A small gear pump with its motor, 7.5 kg, returns oil from the sump of a mist collector. Design the piece that joins it to its stand. The stand is a steel box tube lying flat, 200 mm long and 100 wide, closed on top. From the centre of the stand's top, the pump's four foot holes lie at ±75 along the tube and ±40 across. The foot is 170 x 100 and 6 thick, and is held by M6 x 16 bolts on 0.7 mm lock washers. The tube's ends are open, but the pump is fitted through a port in the cabinet's front wall, and its bolts are turned in from above. Oil may drip here. We build 60 a year.

The holes lie 25 from the tube's open ends, so a nut could be held inside, but only blind and with a second spanner through the same port. The threads are therefore in this piece. It is a plate of S235, 200 x 130 x 10, laser cut, with four holes tapped M6 at ±75 and ±40.

The thickness follows from the bolts. Of 16 mm, the foot and washer take 6.7, so 9.3 goes into the plate. That is one and a half diameters of thread, and the bolt still ends 0.7 short of the tube's top wall.

The plate is as long as the stand and 15 wider on each long side, which leaves a ledge for the weld underneath. The corners are rounded to 5. It is powder coated with the base, its threads plugged.

The part in build123d (millimetres):

```python
"""Pump pad."""

from build123d import *

SIDES = (-1, 1)
PUMP_PAD_W = 200
PUMP_PAD_L = 130
PUMP_PAD_T = 10
PUMP_BOLT, PUMP_BOLTS = 6, [(a * 75, b * 40) for a in SIDES for b in SIDES]


def holes_at(points, d, rise=0):
    return [(x, y + rise, d) for x, y in points]


w = PUMP_PAD_W
h = PUMP_PAD_L
t = PUMP_PAD_T
holes = holes_at(PUMP_BOLTS, PUMP_BOLT)
windows = ()
corner = 5

with BuildPart() as part:
    with BuildSketch() as blank:
        Rectangle(w, h)
        if corner:
            fillet(blank.vertices(), corner)
        for x, y, d in holes:
            with Locations((x, y)):
                Circle(d / 2, mode=Mode.SUBTRACT)
        for x, y, width, height, radius in windows:
            with Locations((x, y)):
                RectangleRounded(width, height, radius, mode=Mode.SUBTRACT)
    extrude(amount=t)

result = part.part
```
